A folding carry handle sits on the painted front wall of a cart. Its 8 mm steel rod turns under a pressed cover, 133 x 45 mm with 5 mm corners. We want a part between cover and wall that gives the rod a running surface and keeps it off the paint.

Datum is the cover's centre; the rod's axis runs through it, lengthwise, 5.4 mm off the wall. The rod's bearings lie from 28 to 39 mm to each side. A coil spring, 10.7 mm across, sits on the rod between 9.5 and 21.5 mm to one side. Its leg enters the wall 4.8 mm below the axis.

Ten 3 mm rivets pass through everything: five at 27 mm pitch, 17 mm above the axis, and five at 23 mm pitch, 17 mm below. Outdoors, 10,000 a year.

The rod's underside is 1.4 mm off the wall, so the part has to be thin sheet. At 1.2 mm it leaves the rod 0.2 mm to turn. It is DC01 steel, pierced, blanked and zinc plated, since paint would wear off under the rod.

The spring decides the middle. Its coils come within 0.05 mm of the wall, so they cannot pass over any sheet at all. A window of 48 x 12 mm clears them and lets the leg through to the wall. It ends 24 mm from the centre, 4 mm short of the bearings, so the rod still has metal under it there.

The outline takes the cover's full length and height, and the rivets clamp the two together above and below the rod. The rivet holes are 3.3 mm. The window is centred although the spring needs only one side; either face can then lie against the wall.

The part in CadQuery (millimetres):

```python
"""Carry base."""

import cadquery as cq

RIVET_HOLE = 3.3
CARRY_LENGTH = 133
CARRY_HEIGHT = 45
CARRY_SHEET = 1.2
BASE_WINDOW = (48, 12)  # room for the spring
CARRY_RIVETS = [(k * pitch, y) for pitch, y in ((27, 17), (23, -17)) for k in range(-2, 3)]

window = (
    cq.Workplane("XY")
    .rect(*BASE_WINDOW)
    .extrude(CARRY_SHEET)
    .edges("|Z")
    .fillet(2)
)

base = (
    cq.Workplane("XY")
    .rect(CARRY_LENGTH, CARRY_HEIGHT)
    .extrude(CARRY_SHEET)
    .edges("|Z")
    .fillet(5)
    .cut(window)
)

rivet_holes = (
    cq.Workplane("XY")
    .pushPoints(CARRY_RIVETS)
    .circle(RIVET_HOLE / 2)
    .extrude(CARRY_SHEET)
)

result = base.cut(rivet_holes)
```
